- Closes the lead end of a small motor's sleeve in a toy quadcopter and backs up the motor.
- Datum: the motor's shaft-side face, z = 0, shaft toward +z.
- Motor can: 8.5 mm across, rear rim at z = -20. Two 0.8 mm leads leave the middle of its rear face and may go to either side.
- Sleeve: 10.7 mm across at z = -11, narrowing to 10.4 at its open end, z = -16.5. Two opposite barbs, 1.2 mm wide, reach a radius of 5.95; their square holding faces are at z = -11.
- A web joins the sleeve 42° to one side of a barb, a strut about 60° to the other.
- A neighbour's propeller blades pass at z = -23.7.
- Thrust of 0.39 N pushes half of the motors toward the cap, and the motor runs hot.
- Must come off by hand for repair. 200,000 a year.

With blades passing at z = -23.7, the end must be shallow. The cap stops at z = -21.6: a 0.7 mm floor and 0.9 mm of room for the leads. A step at z = -20 bears on the can's rim and takes the thrust. A slot 1.9 mm wide runs out on both sides, so one cap suits leads to left or right.

Two latches, 3.6 mm wide, reach up between web and strut. Each ends in a bar that drops behind its barb with 0.25 mm of play. Snapping on bends them by about 0.45 mm over 6 mm; at 0.85 mm thick that is 1.5 x 0.85 x 0.45 / 36 = 1.6 per cent strain. PA6 bears this, and the motor's heat. The barbs are square, so the cap holds until a fingernail lifts the latches.

It is injection moulded. The latch slots run straight down through the cap, so the cavity can reach up under the bars and no slides are needed.

The model, in CadQuery:

```python
"""Motor cap. About the motor's face."""

import math
import cadquery as cq

DRAFT = 1  # degrees, where a shape is not given its own: here the slot for the leads
ROTOR_RISE = 14
MOTOR_D = 8.5
MOTOR_L = 20
SHAFT_L = 5
HUB_H = 4
BLADE_Z = SHAFT_L - HUB_H / 2  # from the motor's face to the plane of the blades: the hub is pressed flush with the shaft's end
FACE_Z = ROTOR_RISE - BLADE_Z  # from the barbs' holding faces, midway between the craft's two levels of propellers, to the motor's face
POD_D = MOTOR_D + 2.2
POD_DEPTH = 16.5
LATCH_PLAY = 0.25
CAP_FLOOR, CAP_GAP, LATCH_W, LATCH_SLOT, LATCH_T = 0.7, 0.9, 3.6, 1.6, 0.85
MOTOR_WIRE = 0.8


def block(x, y, root, tip, draft=DRAFT):
    """A rib or pocket along z that spans x and y at its tip and is wider toward its root."""
    grow = abs(tip - root) * math.tan(math.radians(draft))
    (x0, x1), (y0, y1) = sorted(x), sorted(y)
    return (
        cq.Workplane("XY", origin=((x0 + x1) / 2, (y0 + y1) / 2, root))
        .rect(x1 - x0 + 2 * grow, y1 - y0 + 2 * grow)
        .workplane(offset=tip - root)
        .rect(x1 - x0, y1 - y0)
        .loft(ruled=True)
    )


def bulge(x, y, low, middle, high, draft=DRAFT):
    """A block that spans x and y at the level middle and has draft from there both ways."""
    (x0, x1), (y0, y1) = sorted(x), sorted(y)
    less_low, less_high = [abs(z - middle) * math.tan(math.radians(draft)) for z in (low, high)]
    return (
        cq.Workplane("XY", origin=((x0 + x1) / 2, (y0 + y1) / 2, low))
        .rect(x1 - x0 - 2 * less_low, y1 - y0 - 2 * less_low)
        .workplane(offset=middle - low)
        .rect(x1 - x0, y1 - y0)
        .workplane(offset=high - middle)
        .rect(x1 - x0 - 2 * less_high, y1 - y0 - 2 * less_high)
        .loft(ruled=True)
    )


def about(middle, size):
    return middle - size / 2, middle + size / 2


def latch_slots():
    return [block((s * (POD_D / 2 + 0.12), s * (POD_D / 2 + 2.1)), about(0, LATCH_SLOT), -MOTOR_L - 3, -FACE_Z + LATCH_PLAY, 0.6) for s in (-1, 1)]


def lead_way():
    """Out of the cap, to either side."""
    return block(about(0, 2 * MOTOR_WIRE + 0.3), (-POD_D, POD_D), -POD_DEPTH + 0.4, -MOTOR_L - CAP_GAP)


rim, floor = -POD_DEPTH - LATCH_PLAY, -MOTOR_L - CAP_GAP
foot, bar = floor - CAP_FLOOR, -FACE_Z + LATCH_PLAY
inner = POD_D / 2 + 0.1

cap = (
    cq.Workplane("XZ")
    .polyline([(0, foot), (POD_D / 2 - 0.5, foot), (POD_D / 2 - 0.1, foot + 0.4), (POD_D / 2, rim), (0, rim)])
    .close()
    .revolve(360, (0, 0, 0), (0, 1, 0))
)
for s in (-1, 1):  # latches
    cap = cap.union(bulge((s * (inner - 1.2), s * (inner + LATCH_T)), about(0, LATCH_W), foot + 0.2, rim, bar + 1.2, 0.6))
cap = cap.cut(block(about(0, 2 * inner), about(0, POD_D), bar + 2, rim, 0.6))  # the pod's room between them

bore = (
    cq.Workplane("XZ")
    .polyline([
        (0, floor),
        (MOTOR_D / 2 - 0.7, floor),
        (MOTOR_D / 2 - 0.7, -MOTOR_L),
        (MOTOR_D / 2 + 0.05, -MOTOR_L),
        (MOTOR_D / 2 + 0.1, rim - 0.3),
        (MOTOR_D / 2 + 0.3, rim),
        (0, rim),
    ])
    .close()
    .revolve(360, (0, 0, 0), (0, 1, 0))
)
cap = cap.cut(bore)
for way in (lead_way(), *latch_slots()):
    cap = cap.cut(way)

result = cap
```
